A cable gland for wet outdoor use needs the nut that clamps its cable; we make 2,000,000 glands a year with one nut each. It runs on a male trapezoidal thread, 21 × 1.8 mm, 30° included, 19.5 mm root, right hand. Taking the end of that thread as datum, 18 flexible plastic fingers stand 9.4 mm beyond it in a ring of 19.5 mm outside diameter, round a rubber sleeve.

The nut is delivered with 4.5 mm of thread engaged and the fingers untouched. Screwed on by 3.4 mm it must bend them inward by about 25° and then stop hard against the thread's end. Cables of 6 to 12 mm pass through it. Fitters use a 24 mm open spanner and up to 4 N m, and vibration must not undo it. It sees -20 to +80 °C and needs UL 94 V-2 or better.

The fingers need a large inward push in a short travel, so the nut closes on them with a cone at 65° to the axis, only 1.7 mm long. At the stop the cone's inner edge is 7.6 mm past the datum at a radius of 6.35 mm. It has pushed the finger backs in by 3.4 mm, which gives the 25°. The 19.8 mm bore behind the cone backs the fingers when a thick cable makes them bow. Its step, 7.9 mm from the rear face, is the stop.

The 12.7 mm hole clears the largest cable and has a rounded mouth. Four saw-tooth ribs, about 0.22 mm high with their crests rounded, run along the whole cone, so they catch the finger tips on any cable size.

It is injection moulded in PA6 V0. The thread's core unscrews, and six pockets in the rear face, 1.5 mm deep, key the nut meanwhile. The flats start at 23.9 mm and have 0.5° of draft. The wall over the thread is about 1.4 mm.

The part in FreeCAD (millimetres):

```python
"""Cap nut: z = 0 is its rear face, and the dome is up. The male thread's end is at z = 4.5 as delivered, and at 7.9 at the stop."""

import math

import FreeCAD as App
import Part
from FreeCAD import Vector

SPANNER, CORNERS = 24, 26.5  # the hexagon: across the flats, and over the blunted corners
PLAY = 0.1  # off the flats, so that the spanner goes on at any moulding size
DRAFT = 0.5
SLOPE = math.tan(math.radians(DRAFT))
THREAD_D = 21
BARREL_END = 16.5  # the male thread's end, which stops the nut; this and CAP_Z, the nut's rear face as delivered, count from the wall that carries the gland
CAP_L, HEX_L, HEX_CHAMFER = 18.1, 10.4, 40
DOME_D, DOME_R = 23.4, 5.3
HOLE_D, HOLE_R, LAND_Z, LAND_R = 12.7, 0.9, 15.5, 0.4
RIB_W, FLUTE_W, FLUTE_FLOOR, FLUTE_R = 2, 1.4, 12.25, 0.3  # a flute on each side of each corner
POCKET_D, POCKET_DEPTH, POCKET_R = 1.1, 1.5, 11.9  # they key the nut while its core unscrews
TEETH, TOOTH_TURN = 4, 12  # ratchet ribs against vibration
TOOTH_RAMP, TOOTH_BACK, TOOTH_H, TOOTH_R = 1.1, 0.3, 0.3, 0.2  # they keep their height all along the cone, and so catch on any cable
CONE_D, CONE_ANGLE, CONE_BLEND, MOUTH = 19.8, 65, 1.5, 0.1  # the bore backs the fingers, and is also the thread's minor diameter
TRAVEL = 3.4  # from slack to the stop
CAP_Z = 12
ENGAGED = BARREL_END - CAP_Z
STOP_Z = ENGAGED + TRAVEL

ORIGIN, AXIS = Vector(0, 0, 0), Vector(0, 0, 1)


def hexagon(z):
    radius = ((SPANNER - PLAY) / 2 - z * SLOPE) / math.cos(math.radians(30))
    angles = [math.radians(60 * i) for i in range(6)]
    points = [Vector(radius * math.cos(a), radius * math.sin(a), z) for a in angles]
    return Part.makePolygon(points + points[:1])


def flute_outline(z):
    inset = (HEX_L - z) * SLOPE
    x0, x1 = FLUTE_FLOOR + inset, FLUTE_FLOOR + 2 - inset
    y, r = FLUTE_W / 2 - inset, FLUTE_R - inset
    return Part.Wire([
        Part.makeCircle(r, Vector(x0 + r, r - y, z), AXIS, 180, 270),
        Part.makePolygon([Vector(x0 + r, -y, z), Vector(x1, -y, z), Vector(x1, y, z), Vector(x0 + r, y, z)]),
        Part.makeCircle(r, Vector(x0 + r, y - r, z), AXIS, 90, 180),
        Part.makePolygon([Vector(x0, y - r, z), Vector(x0, r - y, z)]),
    ])


def round_corner(before, corner, after, radius):
    """Start, middle and end of the arc that rounds a corner between two lines."""
    a = (before - corner).normalize()
    b = (after - corner).normalize()
    half = a.getAngle(b) / 2
    reach = radius / math.tan(half)
    middle = corner + (a + b).normalize() * (radius / math.sin(half) - radius)
    return corner + a * reach, middle, corner + b * reach


dome_r, hole_r, cone_r, thread_r, out_r = DOME_D / 2, HOLE_D / 2, CONE_D / 2, THREAD_D / 2, CORNERS / 2 + 1
fall = (cone_r - hole_r) / math.tan(math.radians(CONE_ANGLE))
cone_z = LAND_Z - fall

# the finger tips climb its ramp, and catch behind its steep back
tooth_points = [
    Vector(hole_r + 0.05, y, LAND_Z + z)
    for y, z in ((-TOOTH_RAMP, 0), (0, -TOOTH_H), (TOOTH_BACK, 0), (TOOTH_BACK, 1), (-TOOTH_RAMP, 1))
]
tooth = Part.Face(Part.makePolygon(tooth_points + tooth_points[:1])).extrude(Vector(cone_r - hole_r, 0, -fall))
tip_edges = [e for e in tooth.Edges if e.CenterOfMass.x < hole_r + 0.1 and e.CenterOfMass.z < LAND_Z]
tooth = tooth.makeFillet(TOOTH_R, tip_edges)

# cable hole, closing cone, stop, threaded bore, chamfer and dome
dome_centre = Vector(hole_r, 0, CAP_L - DOME_R)
dome_start = Vector(hole_r + DOME_R, 0, CAP_L - DOME_R)
lip_centre = dome_centre + Vector(HOLE_R, 0, math.sqrt((DOME_R - HOLE_R) ** 2 - HOLE_R ** 2))
lip_dir = (lip_centre - dome_centre).normalize()
lip_start = dome_centre + lip_dir * DOME_R
lip_middle = lip_centre + (lip_dir + Vector(-1, 0, 0)).normalize() * HOLE_R
lip_end = lip_centre + Vector(-HOLE_R, 0, 0)
dome_middle = dome_centre + Vector(1, 0, 1).normalize() * DOME_R

land_corner = Vector(hole_r, 0, LAND_Z)
cone_corner = Vector(cone_r - (cone_z - STOP_Z) * SLOPE, 0, cone_z)
stop_corner = Vector(cone_r, 0, STOP_Z)
land = round_corner(lip_end, land_corner, cone_corner, LAND_R)
blend = round_corner(land_corner, cone_corner, stop_corner, CONE_BLEND)
wall = Part.Wire([
    Part.Arc(dome_start, dome_middle, lip_start).toShape(),
    Part.Arc(lip_start, lip_middle, lip_end).toShape(),
    Part.makePolygon([lip_end, land[0]]),
    Part.Arc(*land).toShape(),
    Part.makePolygon([land[2], blend[0]]),
    Part.Arc(*blend).toShape(),
    Part.makePolygon([
        blend[2],
        stop_corner,
        Vector(thread_r, 0, STOP_Z),
        Vector(thread_r, 0, MOUTH),
        Vector(thread_r + MOUTH, 0, 0),
        Vector(out_r, 0, 0),
        Vector(out_r, 0, HEX_L - (out_r - dome_r) * math.tan(math.radians(HEX_CHAMFER))),
        Vector(dome_r, 0, HEX_L),
        dome_start,
    ]),
])

cap = Part.makeLoft([hexagon(0), hexagon(CAP_L)], True, True)
cap = cap.common(Part.makeCone(CORNERS / 2, CORNERS / 2 - CAP_L * SLOPE, CAP_L))

flute = Part.makeLoft([flute_outline(0), flute_outline(HEX_L)], True, True)
pocket = Part.makeCone(POCKET_D / 2, POCKET_D / 2 - POCKET_DEPTH * SLOPE, POCKET_DEPTH, Vector(POCKET_R, 0, 0))
flutes, pockets = [], []
for i in range(6):
    for side in (-1, 1):
        placed = flute.translated(Vector(0, side * (RIB_W + FLUTE_W) / 2, 0))
        flutes.append(placed.rotated(ORIGIN, AXIS, 60 * i))
    pockets.append(pocket.rotated(ORIGIN, AXIS, 60 * i))

cap = cap.cut(flutes)
cap = cap.common(Part.Face(wall).revolve(ORIGIN, AXIS, 360))
cap = cap.cut(pockets)
cap = cap.fuse([tooth.rotated(ORIGIN, AXIS, TOOTH_TURN + i * 360 / TEETH) for i in range(TEETH)])

result = cap.removeSplitter()
Part.show(result)
```
